Between the two lanes of an oval bottle conveyor lies a long cover, which also carries the posts of the inner guide rail. In one piece it would be too long for our press brake, so it comes in two lengths. Yours is the right one.

Zero is the joint between them, the conveyor's middle line and the top of its cross ribs.

- The ribs stand at 360, 888 and 1,425 mm. The last offers an M6 thread on the middle line. Over that thread a spacer tube, 14 across and 34 long, will be welded under the cover.
- The chain tracks' inner edges are 80 to each side. The slats slide at a height of 40, and the carriers overhang them at 50.
- At the right end, the shoe in front of the chain wheel begins at 1,798.
- Four 12 mm posts stand on the cover: at 430 and 1,680, 43 to the front, and at 522 and 1,695, 43 to the rear. Allow 10 N sideways on each.

It is hosed daily. 60 a year.

A thin sheet this long needs depth to stay straight and to hold posts upright. So the cover is a channel, open below: 2 mm 304, laser cut and folded along both edges.

It is 156 wide, with 2 mm to the track on each side. Its sides are 36 high and stand on the ribs. That puts the top 4 below the level at which the slats slide, and 14 below the carriers that overhang it.

The length is 1,796. It starts square at the joint, where the two lengths are welded and ground flush, and ends 2 short of the wheel's shoe.

There are five holes of 6.6 mm. One, at 1,425 on the middle line, takes the screw into the rib. The spacer under it fills the 34 between sheet and rib, so the screw can be tightened without drawing the top down. The other four lie under the posts' middles. Each post is welded through its hole from below, so no bead is left round its foot on the washed side.

The model, in CadQuery:

```python
"""Middle cover right."""

import cadquery as cq

SIDES = (-1, 1)
CLEAR = {4: 4.5, 5: 5.5, 6: 6.6, 8: 9, 10: 11, 12: 13.5, 16: 18}  # clearance holes, ISO 273 medium, but for M16 half a millimetre wider

LOOP_R = 165
CHAIN_PITCH = 40
STRAIGHT_LINKS = 98
LOOP_X, LOOP_HALF = 270, STRAIGHT_LINKS * CHAIN_PITCH / 2  # its middle, and from there to a wheel
SIDE_T = 2
SEAM = 162
INNER_R, SIDE_HALF = LOOP_R - SIDE_T, LOOP_HALF - SEAM
TRACK_W = 83
TRACKS = [f"Track {letter}" for letter in "ABCDE"]  # from the left
TRACK_PITCH = 2 * SIDE_HALF / len(TRACKS)
RIB_XS = (-1166, -640, 226, LOOP_X - SIDE_HALF + 3 * TRACK_PITCH, 1158, 1695)
INNER_POST_XS = {-1: (-1395, -249, 700, 1950), 1: (-1395, -33, 792, 1965)}
INNER_GAP = 19
INNER_RAIL_R = 62
COVER_HALF, COVER_H, COVER_XS = SIDE_HALF - 2, 36, (RIB_XS[0], RIB_XS[2], RIB_XS[-1])

half = INNER_R - TRACK_W - 2
holes = [(x, s * (INNER_RAIL_R - INNER_GAP)) for s in SIDES for x in INNER_POST_XS[s]] + [(x, 0) for x in COVER_XS]

# the sheet is bent to an inside radius of its own thickness
inside = (
    cq.Workplane("XY")
    .box(COVER_HALF, 2 * (half - SIDE_T), COVER_H - SIDE_T, centered=(False, True, False))
    .edges("|X and >Z")
    .fillet(SIDE_T)
)
cover = (
    cq.Workplane("XY")
    .box(COVER_HALF, 2 * half, COVER_H, centered=(False, True, False))
    .edges("|X and >Z")
    .fillet(2 * SIDE_T)
    .cut(inside)
)

cover = (
    cover.copyWorkplane(cq.Workplane("XY", origin=(0, 0, COVER_H)))
    .pushPoints([(x - LOOP_X, y) for x, y in holes if x > LOOP_X])
    .hole(CLEAR[6], SIDE_T)
)

result = cover
```
